- Holds a push chain's rollers on the sprocket while the chain turns from its store toward the window.
- Datum: the sprocket's axis; x along the store, y outdoors.
- Chain: 8 mm pitch, rollers 5 mm in diameter and 2.8 mm long, inner plates 3 mm apart. The pin line runs at 8 mm radius. It comes in along y = -8, and leaves 6° short of square, leaning toward -x.
- Swivel beyond the exit: pivot at (-8.9, 8.1). It needs a stop where it lines up with the leaving chain.
- Casting below: 5 mm spigots at (-19.6, -9) and (-19.6, 1.8).
- Room: x from -25 to 22; the housing wall is at y = -14.4.
- Each roller presses outward with up to 150 N, in grease.
- We need 20,000 a year.

The rollers need a smooth, hard edge that fits between the inner plates. A flat plate does it, fine-blanked from 2.5 mm steel, which leaves 0.25 mm to the chain's plates on each side. Plain blanking would leave much of the edge torn and rough.

The running edge lies one roller radius outside the pin line, at 10.5 mm. It turns through 84° and then runs straight to the swivel, where its end is the stop. On the store side it runs straight along the bar, with a 0.3 mm lead-in for rollers that leave the store. The swivel's end has a 0.3 mm lead-in too, for returning rollers.

A 150 N roller on this edge gives a contact pressure of about 800 MPa, which would mark soft steel. I use 16MnCr5, case-hardened to 58 HRC and 0.3 mm deep, so the core stays tough.

Two 5.1 mm holes drop over the spigots. The rest of the outline fills the room behind the track, so the plate is stiff in its own plane.

CAD program (build123d, mm):

```python
"""Curved guide. The sprocket's axis stands at (0, 1.2) here; z = 0 is the plate's lower face."""

import math
from build123d import *

BAR_H, BAR_D, BAR_R = 46, 32, 5  # outside of the bar that holds the drive: height, depth, corner radius
SLEEVE_WALL, SLIDE_GAP = 1.2, 0.3
HOUSING_H, HOUSING_D, HOUSING_R = (size - n * (SLEEVE_WALL + SLIDE_GAP) for size, n in ((BAR_H, 2), (BAR_D, 2), (BAR_R, 1)))
HOUSING_WALL = 1.3
ROOM_Y = HOUSING_D / 2 - HOUSING_WALL
FIT = 0.25
PITCH = 8
ROLLER_D = 5
SPROCKET_TEETH = 6
PITCH_R = PITCH / 2 / math.sin(math.pi / SPROCKET_TEETH)
AXIS_Y = 1.2
OUTPUT_AT = (0, AXIS_Y)
LEAN = 6  # the guide turns the chain this much short of square
SWIVEL_Y = 9.3
SWIVEL_AT = (-PITCH_R / math.cos(math.radians(LEAN)) - (SWIVEL_Y - AXIS_Y) * math.tan(math.radians(LEAN)), SWIVEL_Y)  # its pivot stands on the pin line
CASE_Y = ROOM_Y - FIT
CASE_X0 = -25
SHELL_X1 = 22
TIE_AT = ((-19.6, -7.8), (-19.6, 3))
GUIDE_T, GUIDE_EYE = 2.5, 5.1


def slope(degrees):
    return math.tan(math.radians(degrees))


def polar(radius, degrees):
    return radius * math.cos(math.radians(degrees)), radius * math.sin(math.radians(degrees))


def guide_outline():
    """The rollers run on its inner edge, between the inner plates; its end stops the swivel when the chain leaves without a kink."""
    track, out, ahead = PITCH_R + ROLLER_D / 2, Vector(polar(1, 180 + LEAN)), Vector(polar(1, 90 + LEAN))
    arc_end, track_end = Vector(OUTPUT_AT) + out * track, Vector(SWIVEL_AT) + out * ROLLER_D / 2
    corner = (CASE_X0, SWIVEL_Y + (CASE_X0 - SWIVEL_AT[0]) * slope(LEAN))
    with BuildSketch() as outline:
        with BuildLine():
            Polyline(arc_end, track_end - ahead * 0.6, track_end + out * 0.3, corner, (CASE_X0, -CASE_Y),
                     (SHELL_X1, -CASE_Y), (SHELL_X1, AXIS_Y - track - 0.3), (SHELL_X1 - 1, AXIS_Y - track), (0, AXIS_Y - track))
            RadiusArc((0, AXIS_Y - track), arc_end, track)
        make_face()
        for at in (corner, (CASE_X0, -CASE_Y), (SHELL_X1, -CASE_Y)):
            fillet(outline.vertices().sort_by_distance((*at, 0))[0], 1.3)
    return outline.sketch


with BuildPart() as guide:
    extrude(guide_outline(), GUIDE_T, dir=(0, 0, 1))
    with Locations(*[(*at, GUIDE_T) for at in TIE_AT]):
        Hole(GUIDE_EYE / 2)

result = guide.part
```
